A front derailleur is held on a bicycle's seat tube by a small bracket, which is to be designed.

Requirements, from the seat tube's axis:
- The seat tube is 32 mm across, of weldable aluminium.
- The derailleur has a round nose of 7 mm radius, parallel to the tube. Its centre lies 26 mm to the right and 2 mm forward, 150 mm above the crank axis.
- An M5 screw enters the nose from the front, over a washer 11 mm across, whose hollow face has a 10.5 mm radius.
- The mechanic must be able to turn the derailleur a little about the nose, and to shift it 5 mm up or down.
- It takes the sideways push of the moving chain cage, in rain and salt.
- 10,000 a year.

Both adjustments fall out of the shape. The tab is a curved wall round the front of the nose, 7 mm radius inside and 10.5 mm outside, so the derailleur can yaw before the screw is tightened. A slot 6 mm wide and 16 mm long lets the M5 screw move 5.5 mm up or down. It also leaves the screw 0.5 mm on each side, which is nearly 3° of yaw.

Toward the seat tube the foot must leave room for the washer. The washer's edge, 5.5 mm from the screw's axis, comes down to 8.9 mm forward of the nose's centre, and to 8.7 mm at full yaw. A foot 6 mm thick would have its front face at 9 mm and block that yaw. At 5 mm thick its front face lies at 8 mm, and the washer clears it by 0.7 mm at full yaw.

The section is the same all along the seat tube, so the tab is a 28 mm slice of a 6061 extrusion and only the slot is milled. Six millimetres of wall stay above and below it. The section includes a foot 5 mm thick, hollowed to the tube's 16 mm radius, which gives the weld a close joint. The tab is painted with the frame.

CAD program (CadQuery, mm):

```python
"""Derailleur tab. The origin is on the seat tube's axis, 150 mm above the crank axis; x points right, y forward, z up the tube."""

import cadquery as cq

SEAT_D = 32
TAB_AT = (26, 2)
TAB_R = 7
TAB_T = 3.5
TAB_L = 28
TAB_SLOT = (6, 16)


def tab_body():
    body = cq.Workplane("XY").moveTo(*TAB_AT).circle(TAB_R + TAB_T).extrude(TAB_L / 2, both=True)
    foot = cq.Workplane("XY").box(14, 5, TAB_L).translate((14, 7.5, 0))  # foot, clear of the washer when the derailleur yaws
    bore = cq.Workplane("XY").moveTo(*TAB_AT).circle(TAB_R).extrude(TAB_L, both=True)
    seat = cq.Workplane("XY").circle(SEAT_D / 2).extrude(TAB_L, both=True)
    below = cq.Workplane("XY").box(80, 40, 2 * TAB_L).translate((20, 5 - 20, 0))
    return body.union(foot).cut(bore).cut(seat).cut(below)


slot = (
    cq.Workplane("XZ")
    .center(TAB_AT[0], 0)
    .slot2D(TAB_SLOT[1], TAB_SLOT[0], 90)
    .extrude(-20)
)

result = tab_body().cut(slot)
```
